We clamp wires of 4 to 50 mm² by pulling them against a fixed copper tail. Your part is the moving cage that does the pulling.

Datum: the tail's rear face, on the axis of the screw. The tail is 10 mm wide and 3 thick. An M5 screw, 0.8 pitch, stands in front with its tip on the tail and its head 21 mm ahead of the datum. It runs in your part and draws it forward. The largest wire needs 10.3 mm clear behind the tail; the smallest is 2.3 mm thick.

The pocket is 14.8 wide, its floor 12.4 mm behind the datum. Along the wire it is 10.4 long, centred on the screw. In front of the tail, a middle strip 8.8 wide runs 3.2 mm further on the side away from the wire's entry.

Tightening at 3 N m gives about 3 kN. Quantity 240,000 a year.

Strip steel folded into a box is the cheap way to make 240,000 of these, but a box that only meets at a seam would open under 3 kN. Here the 2 mm DC01 strip wraps past its start. A tab on the outer lap is then hemmed round and in under the inner one, which locks the box without a weld.

That puts three laps under the screw, 6.1 mm of thread or 1.2 diameters. A single 2 mm wall would hold only two and a half turns.

Inside, the box is 10.4 mm wide and its floor starts 10.4 mm behind the tail. Its 1 mm corners meet the tail's edges when 0.4 mm is left, well below the thinnest wire. Outside it is 14.4 mm wide, so the pocket stops it turning.

A thin wire in the middle of the floor bends it to about 930 MPa. Over the 12.4 mm between wall centres 3 kN makes 9.3 N m, and the side walls, no thicker than the floor, take only a third of it. Soft steel would yield, so the cage is carbonitrided 0.3 mm deep after tapping. Of the 6.2 N m left, the soft core holds 1.4 and the case the rest, at about 950 MPa, which a hard case bears.

It is then zinc plated and, within 4 hours, baked at about 200 °C for at least 8. Without the bake, hydrogen from the plating could crack the hard case under the screw's pull.

The part in build123d (millimetres):

```python
"""Cage. A folded box, locked by its hem and tapped through three laps, 1.2 diameters deep.

The origin is on the screw's axis, 15.3 behind the brief's datum, so the tail's rear face is at y = -15.3.
Forward is -Y, and the wire enters from +Z.
"""

from math import copysign
from build123d import *

ENTRY = (-15.3, -5)
TAIL_T = 3
TAIL_Y = ENTRY[0] - TAIL_T  # flush with the entry, so that a stiff wire lies flat on the tail
CAGE_T, CAGE_R, CAGE_W, CAGE_L, HEM_W = 2, 1, 10.4, 10, 8
CAGE_ROOF, CAGE_FLOOR, LAP = TAIL_Y - 0.3, ENTRY[1] + 0.1, CAGE_T + 0.05
SCREW_D = 5


def strip(thickness, start, heading, steps):
    """Section of a bent strip. Each step is a flat and the bend after it: length, degrees to the left, inside radius."""
    with BuildSketch() as section:
        with BuildLine():
            ends = []
            for off in (-thickness / 2, thickness / 2):
                way = Vector(1, 0).rotate(Axis.Z, heading)
                first = at = Vector(start) + way.rotate(Axis.Z, 90) * off
                for flat, angle, radius in steps:
                    at = Line(at, at + way * flat) @ 1
                    if angle:
                        arc = JernArc(at, way, radius + thickness / 2 - off * copysign(1, angle), angle)
                        at, way = arc @ 1, arc % 1
                ends.append((first, at))
            for pair in zip(*ends):
                Line(*pair)
        make_face()
    return section.sketch


def cage_steps():
    """The wrap of the cage, and the tab on its outer lap that is hemmed in under the inner one."""
    across, deep, bend = CAGE_W - 2 * CAGE_R, CAGE_FLOOR - CAGE_ROOF + LAP - 2 * CAGE_R, (-90, CAGE_R)
    wrap = [(across, *bend), (deep, *bend), (across, *bend), (deep + LAP, *bend), (across + CAGE_R, 0, 0)]
    return wrap, [(CAGE_L / 2, 180, LAP - CAGE_T / 2), (CAGE_L - 1, 0, 0)]


wrap, hem = cage_steps()
middle = CAGE_ROOF - LAP - CAGE_T / 2
with BuildPart() as cage:
    extrude(strip(CAGE_T, (CAGE_W / 2 - CAGE_R, middle), 180, wrap), CAGE_L / 2, both=True)
    extrude(Plane.YZ * strip(CAGE_T, (middle - LAP, 0), -90, hem), HEM_W / 2, both=True)
    with Locations((0, middle)):
        Cylinder(SCREW_D / 2, 3 * LAP, rotation=(90, 0, 0), mode=Mode.SUBTRACT)

result = cage.part
```
